The belly of a small toy quadcopter closes the airframe from below and houses its battery, which a parent changes by hand. Measure from the middle of the cross axle: x along it, y forward, z up. A canopy sits on the shell at z 0, on an outline 27.4 mm wide from y −20.3 to 22. The two are joined by 1.4 mm screws with heads 2.7 mm wide, driven from below at (0, 18.8) and (±8.8, −16.5), through a deck whose underside is at z −1. The 2.3 mm axle and four diagonal arms, 3.2 mm wide and deep, cross the wall. The battery is a pouch of 7 x 17 x 25 mm with a thinner end piece, 15 x 4.5 x 2 mm. It enters from the rear until its nose is at y 14, and foam presses it down to z −11. It weighs 6.8 g, warms up in use and must stay put at 100 times gravity. Tools open along one line. 200,000 a year are wanted.

A battery that goes in from the rear needs a guide, a stop and a catch, all moulded into one ABS shell with 1 mm walls. It parts at the seam, and no opening needs a slide.

The floor's inner face is at z −11. Two rails stand 17.8 mm apart, 0.4 mm clear on each side of the pouch, and flare to a mouth 20.8 mm wide so that the battery finds its way in.

Behind the pouch stands a sill 0.6 mm high, which passes under the thinner end piece. It is a ramp toward the mouth and stands at 75 degrees toward the pouch. With friction above 0.27 (the cotangent of 75 degrees), the 6.7 N of a hard landing straight on the tail cannot push the pouch up it. A slanting one is to be tested.

Eight slanted slots and one long slot in the floor cool the battery. The walls are notched for arms and axle. Three 1 mm seats at z −2 take the screw heads, and the nose screw is reached through a shaft 3 mm wide.

The model, in CadQuery:

```python
"""Lower shell."""

import math
import cadquery as cq

DECK_THICK = 1
ARM_WIDTH = 3.2
ARM_DEPTH = 3.2
CUP_DRAFT = 0.6
CLEAR_D = 1.6
NOSE_SCREW = (0, 18.8)
TAIL_SCREWS = [(8.8, -16.5), (-8.8, -16.5)]
SHELL_SCREWS = [NOSE_SCREW, *TAIL_SCREWS]
WALL = 1
SEAM = [(0, -18.4), (11.8, -20.3), (12.8, -10), (13.7, 2), (13.6, 10), (11.5, 15.9), (7, 19.2), (3, 21.2), (0, 22)]
CHIN = [(0, -18.3), (11.7, -20.2), (12.7, -10), (13.6, 2), (13.45, 9.9), (11.3, 15.6), (7, 18.7), (3, 19.8), (0, 20.1)]
FLOOR = [(0, -18), (11.3, -19.8), (12.2, -10), (13, 1), (12.8, 8), (11, 13), (7.6, 15.1), (3, 15.6), (0, 15.7)]
LIP_Z, CHIN_Z, FLOOR_Z, FLOOR_R = -2.1, -3.2, -12, 2.8
SHELL_DRAFT = 1.5
AXLE_NOTCH_D, ARM_NOTCH_R = 2.7, 18
FLANK = SEAM[3][0] - WALL / 2  # middle of the wall where the body is widest
BRIDGE_Z, BRIDGE_Y, FLOOR_END = -2.7, -19.4, -12
SLOT_ROWS, SLOT_PITCH, SLOT_FIRST, SLOT_X = 4, 6, -7.2, 6.2
SLOT_LENGTH, SLOT_WIDTH, SLOT_ANGLE = 6.8, 2.1, 22
KEEL_SLOT_FROM, KEEL_SLOT_TO, KEEL_SLOT_WIDTH = -8.7, 13.3, 2.4
EYE_HOLE_X, EYE_HOLE_Z, EYE_HOLE_WIDTH, EYE_HOLE_HEIGHT = 3.85, -7.5, 2.2, 3.2
GROOVE_D = 3
LUG_D, MOUTH_WIDTH = 3.6, 20.8
SEAT_Z = -DECK_THICK - WALL  # under the heads of the shell screws
CELL_WIDTH = 17
CELL_LENGTH = 27
CELL_FRONT = 14
CELL_Z = FLOOR_Z + WALL
GUARD_LENGTH = 2
RAIL_PLAY, RAIL_THICK, RAIL_HEIGHT, RAIL_FLARE_Y = 0.4, 0.9, 4, -8  # the cell's guides, which open toward the mouth
SILL_WIDTH, SILL_HEIGHT, SILL_ANGLE = 13, 0.6, 75  # the foam holds the battery down behind it; with friction above 0.27, a knock straight on the tail cannot push it up the face
SILL_Y = CELL_FRONT - CELL_LENGTH + GUARD_LENGTH - 0.1


def tan(degrees):
    return math.tan(math.radians(degrees))


def plan(half, z, inset=0):
    """A shell's outline at height z, drawn in by inset: hollow tail, two flanks and the nose."""
    ring = [cq.Vector(x, y) for x, y in half] + [cq.Vector(-x, y) for x, y in half[-2:0:-1]]
    points = []
    for before, point, after in zip(ring[-1:] + ring[:-1], ring, ring[1:] + ring[:1]):
        a, b = (cq.Vector(-way.y, way.x).normalized() for way in (point - before, after - point))
        offset = point + (a + b) * (inset / (1 + a.dot(b)))
        points.append((offset.x, offset.y))
    return (
        cq.Workplane("XY", origin=(0, 0, z))
        .moveTo(*points[-1])
        .threePointArc(points[0], points[1])
        .spline(points[1:7])
        .spline(points[6:11])
        .spline(points[10:])
        .wire()
        .val()
    )


def belly_body(inset=0):
    """The solid lower shell, or with an inset the room inside it."""
    levels = [(SEAM, inset, inset - inset * tan(SHELL_DRAFT)), (SEAM, LIP_Z + inset, inset - (LIP_Z + inset) * tan(SHELL_DRAFT)),
              (CHIN, CHIN_Z + 0.8 * inset, inset), (FLOOR, FLOOR_Z + inset, inset)]
    body = cq.Workplane(obj=cq.Solid.makeLoft([plan(*level) for level in levels], True))
    return body.faces("<Z").edges("not <Y").fillet(FLOOR_R - inset)


def battery_mouth():
    """What is cut from the tail under the bridge, so that the cell slides in."""
    ramp = (
        cq.Workplane("YZ")
        .polyline([(FLOOR_END + 0.8, FLOOR_Z - 1), (BRIDGE_Y, BRIDGE_Z), (BRIDGE_Y - 5, BRIDGE_Z), (BRIDGE_Y - 5, FLOOR_Z - 1)])
        .close()
        .extrude(15, both=True)
    )
    passage = (
        cq.Workplane("XY", origin=(0, TAIL_SCREWS[0][1] + LUG_D / 2 + 0.1 - 4, BRIDGE_Z))
        .rect(MOUTH_WIDTH, 8)
        .extrude(FLOOR_Z - BRIDGE_Z, taper=-CUP_DRAFT)
    )
    return ramp.union(passage)


def belly_fittings():
    """The nose boss, the lugs of the tail screws, the rails that guide the cell and the sill that keeps it in."""
    boss = cq.Workplane(obj=cq.Solid.makeCone(
        GROOVE_D / 2 + WALL + 0.1, GROOVE_D / 2 + WALL - 0.1, -FLOOR_Z - DECK_THICK, cq.Vector(*NOSE_SCREW, FLOOR_Z)))
    lugs = (
        cq.Workplane("XY", origin=(0, 0, SEAT_Z))
        .pushPoints([(x + math.copysign(LUG_D / 2, x), y - LUG_D / 2) for x, y in TAIL_SCREWS])
        .rect(2 * LUG_D, 2 * LUG_D)
        .extrude(WALL)
        .edges("|Z")
        .fillet(LUG_D / 2 - 0.4)
    )
    # the flank is filled out under each lug
    fillings = (
        cq.Workplane("XY", origin=(0, 0, SEAT_Z))
        .pushPoints([(math.copysign(MOUTH_WIDTH / 2 + 1.5, x), y - LUG_D / 2) for x, y in TAIL_SCREWS])
        .rect(3, 2 * LUG_D)
        .extrude(FLOOR_Z - SEAT_Z)
    )
    rail, mouth_y = CELL_WIDTH / 2 + RAIL_PLAY, TAIL_SCREWS[0][1] + LUG_D / 2
    rails = (
        cq.Workplane("XY", origin=(0, 0, FLOOR_Z))
        .polyline([(rail, CELL_FRONT + 3), (rail, RAIL_FLARE_Y), (MOUTH_WIDTH / 2 + 0.2, mouth_y - 0.2), (FLANK, mouth_y - 0.2),
                   (FLANK, RAIL_FLARE_Y - 1), (rail + RAIL_THICK + 0.1, RAIL_FLARE_Y - 1), (rail + RAIL_THICK + 0.1, CELL_FRONT + 3)])
        .close()
        .extrude(WALL + RAIL_HEIGHT, taper=CUP_DRAFT)
        .mirror("YZ", union=True)
    )
    crest = SILL_Y - SILL_HEIGHT / tan(SILL_ANGLE)
    sill = (  # steep toward the cell, a ramp toward the mouth
        cq.Workplane("YZ")
        .polyline([(SILL_Y, CELL_Z - 0.2), (SILL_Y, CELL_Z), (crest, CELL_Z + SILL_HEIGHT), (crest - 0.4, CELL_Z + SILL_HEIGHT), (crest - 2, CELL_Z - 0.2)])
        .close()
        .extrude(SILL_WIDTH / 2, both=True)
    )
    return boss.union(lugs).union(fillings).union(rails).union(sill).intersect(belly_body(WALL / 2))


def belly_eyes():
    return (
        cq.Workplane("XZ", origin=(0, FLOOR[-1][1] - 1, 0))
        .pushPoints([(EYE_HOLE_X, EYE_HOLE_Z), (-EYE_HOLE_X, EYE_HOLE_Z)])
        .rect(EYE_HOLE_WIDTH, EYE_HOLE_HEIGHT)
        .extrude(-7)
        .edges("|Y")
        .fillet(0.4)
    )


def belly_slots():
    """Cooling slots; their outer ends run under the cell's rails."""
    slots = (
        cq.Workplane("XY", origin=(0, 0, CELL_Z))
        .pushPoints([(SLOT_X, SLOT_FIRST + row * SLOT_PITCH) for row in range(SLOT_ROWS)])
        .slot2D(SLOT_LENGTH, SLOT_WIDTH, -SLOT_ANGLE)
        .extrude(-WALL - 0.5)
        .mirror("YZ", union=True)
    )
    keel_slot = (
        cq.Workplane("XY", origin=(0, (KEEL_SLOT_FROM + KEEL_SLOT_TO) / 2, CELL_Z))
        .slot2D(KEEL_SLOT_TO - KEEL_SLOT_FROM, KEEL_SLOT_WIDTH, 90)
        .extrude(-WALL - 0.5)
    )
    return slots.union(keel_slot)


def belly_openings():
    """The notches for the arms and the axle."""
    arms = (
        cq.Workplane("XY", origin=(0, 0, -ARM_DEPTH - 0.1))
        .polarArray(ARM_NOTCH_R, 45, 360, 4)
        .rect(8, ARM_WIDTH + 0.3)
        .extrude(ARM_DEPTH + 1)
    )
    axle = (
        cq.Workplane("YZ", origin=(FLANK - 1.5, 0, 0))
        .circle(AXLE_NOTCH_D / 2)
        .extrude(3)
        .mirror("YZ", union=True)
    )
    return arms.union(axle)


def belly_screw_ways():
    groove = cq.Workplane(obj=cq.Solid.makeCone(
        GROOVE_D / 2 + 0.1, GROOVE_D / 2, SEAT_Z - FLOOR_Z, cq.Vector(*NOSE_SCREW, FLOOR_Z)))
    holes = (
        cq.Workplane("XY", origin=(0, 0, SEAT_Z))
        .pushPoints(SHELL_SCREWS)
        .circle(CLEAR_D / 2)
        .extrude(WALL)
    )
    return groove.union(holes)


shell = belly_body().cut(belly_body(WALL)).union(belly_fittings())
for opening in (battery_mouth(), belly_eyes(), belly_slots(), belly_openings(), belly_screw_ways()):
    shell = shell.cut(opening)

result = shell
```
